A tape reel on a sewing station turns on a fixed axle, which also carries its friction brake. Design the axle; we need 40 a year. Measure from the middle of the tape, positive toward the post.

- Post: a 12.7 mm plate with its front face at 38.7 mm, tapped M10. It is the only support.
- Reel: runs on two bushes of 12 mm bore, from -17.5 to -5.5 and from 14 to 26 mm. It must be stopped at 26 mm.
- Brake: a 3 mm steel washer presses felt on the reel. It lies between -27 and -20 mm, depending on the tape's width, and must slide but not turn.
- In front of it come a spring, a hand knob and a lock nut, both M8, which end at -57 mm.
- Load: 35 N in the middle of the tape, from a 1 kg roll, the reel and a tug on the tape.

Held at one end only, the axle is bent most at the post: 35 × 38.7 = 1,350 N mm. In the 7.8 mm neck at the M10 thread that would be 29 MPa, even if the shoulder gave no support. It does, because I put a 24 mm collar there that is drawn against the post. The collar's other face, at 26 mm, stops the reel.

The journal is 12 mm throughout and runs past both bushes. From -31 to -18.5 mm it has a flat, 5 mm from the axis, that covers the brake washer's whole range. Without it the felt would drag the washer round, and the spring and knob with it. The front is M8 down to -60 mm.

All diameters share one axis, so it is turned from 42CrMo4 against a tailstock, threaded at both ends, and the flat is milled last.

The model, in OpenSCAD:

```openscad
// Reel spindle.

$fn = 96;
eps = 0.01;

PLATE_13 = 12.7;
POST_Y = 45;
SPINDLE_D = 12;
SPINDLE_SHOULDER = 26;
SPINDLE_FLAT = [5, -31, -18.5];

flatted = true;

post = POST_Y - PLATE_13 / 2;
seat = SPINDLE_SHOULDER;
r = SPINDLE_D / 2;
flat = SPINDLE_FLAT[0];
end = SPINDLE_FLAT[1];
start = SPINDLE_FLAT[2];

module block(x0, x1, y0, y1, z0, z1) {
    translate([x0, y0, z0])
        cube([x1 - x0, y1 - y0, z1 - z0]);
}

// Revolves (radius, z) about the z axis.
module turned(points) {
    rotate_extrude()
        polygon(points);
}

difference() {
    turned([
        [0, -60], [3.2, -60], [4, -59.2], [4, end - 3],
        [3.1, end - 3], [3.1, end], [r - 0.5, end], [r, end + 0.5],
        [r, seat], [11.5, seat], [12, seat + 0.5], [12, post],
        [3.9, post], [3.9, post + 3], [5, post + 3], [5, post + 11],
        [4, post + 12], [0, post + 12]
    ]);  // M8 and M10
    if (flatted)
        block(-r, r, flat, r + eps, end - eps, start);  // keeps the brake washer from turning
}
```
